Carries a drone's flight electronics above its 44 V power board. Sizes in mm from the plate's centre.

- Rests on six posts, for 2.9 mm screws, at (±62, ±18) and (0, ±96).
- Holds, on tape: flight controller 72 x 46 at the centre; power module 52 x 36 at (0, 68); receiver 46 x 38 at (0, -68); two units 20 wide and up to 60 long at (±76, 0); antennas 44 across at (0, ±122). Together about 0.26 kg.
- Six leads of 2 to 3 mm come up from below near (±8, ±38), (18, 38) and (-18, -38).
- Must clear bolt heads, 9 across their washers, at (±62, ±62) and (±93, ±93), and leads rising at x = ±100, near (-34, -106) and near (44, -90).
- Live connectors end 12 below.
- Dry bay, 3 g landings, 1,000 a year.

Live 44 V connectors lie 12 mm below, so I want a plate that insulates: phenolic laminate, 2 mm thick. A metal plate could short a lead that came loose. The part is flat, so the laser cuts it complete, without a tool.

The units form a cross, and so does the plate: 176 mm across and 292 mm long. Its long arms are just wide enough for the 44 mm antennas. The waist between the arms leaves the bolt heads at (±62, ±62) free, so a key reaches them with the plate in place. The side arms end at x = ±88, inside the leads that rise at ±100.

Two slots of 52 x 13 mm at y = ±36 let all six leads up beside the controller. Six 3.4 mm holes give the 2.9 mm screws some play on moulded posts. Corners are rounded to 6 mm.

The part in FreeCAD (millimetres):

```python
"""Electronics plate."""

import math

import FreeCAD as App
import Part
from FreeCAD import Vector

TRAY_T = 2
TRAY_SCREWS = [(62, 18), (62, -18), (-62, 18), (-62, -18), (0, 96), (0, -96)]


def both_sides(half):
    return [*half, *((-p[0], *p[1:]) for p in reversed(half))]


def plan(half, radius):
    """A symmetric outline from its right half, with rounded corners."""
    points = [Vector(x, y, 0) for x, y in both_sides(half)[::-1]]
    corners = []
    for i, p in enumerate(points):
        u = (points[i - 1] - p).normalize()
        v = (points[(i + 1) % len(points)] - p).normalize()
        half_angle = u.getAngle(v) / 2
        setback = radius / math.tan(half_angle)
        middle = (u + v).normalize() * (radius / math.sin(half_angle) - radius)
        corners.append((p + u * setback, p + middle, p + v * setback))
    edges = []
    for i, (start, middle, end) in enumerate(corners):
        following = corners[(i + 1) % len(corners)][0]
        edges.append(Part.Arc(start, middle, end).toShape())
        edges.append(Part.LineSegment(end, following).toShape())
    return Part.Face(Part.Wire(edges))


def slot(x, y, length, width):
    """A slot outline along x, centred on (x, y)."""
    r = width / 2
    h = length / 2 - r
    return Part.Face(Part.Wire([
        Part.LineSegment(Vector(x - h, y - r, 0), Vector(x + h, y - r, 0)).toShape(),
        Part.Arc(Vector(x + h, y - r, 0), Vector(x + h + r, y, 0), Vector(x + h, y + r, 0)).toShape(),
        Part.LineSegment(Vector(x + h, y + r, 0), Vector(x - h, y + r, 0)).toShape(),
        Part.Arc(Vector(x - h, y + r, 0), Vector(x - h - r, y, 0), Vector(x - h, y - r, 0)).toShape(),
    ]))


TRAY_PLAN = [(22, 146), (28, 104), (40, 46), (88, 36), (88, -36), (40, -46), (28, -104), (22, -146)]
TRAY_SLOTS = [(0, 36), (0, -36)]

plate = plan(TRAY_PLAN, 6).extrude(Vector(0, 0, TRAY_T))
cuts = [slot(x, y, 52, 13).extrude(Vector(0, 0, TRAY_T)) for x, y in TRAY_SLOTS]
cuts += [Part.makeCylinder(1.7, TRAY_T, Vector(x, y, 0)) for x, y in TRAY_SCREWS]
plate = plate.cut(cuts)

result = plate
Part.show(result)
```
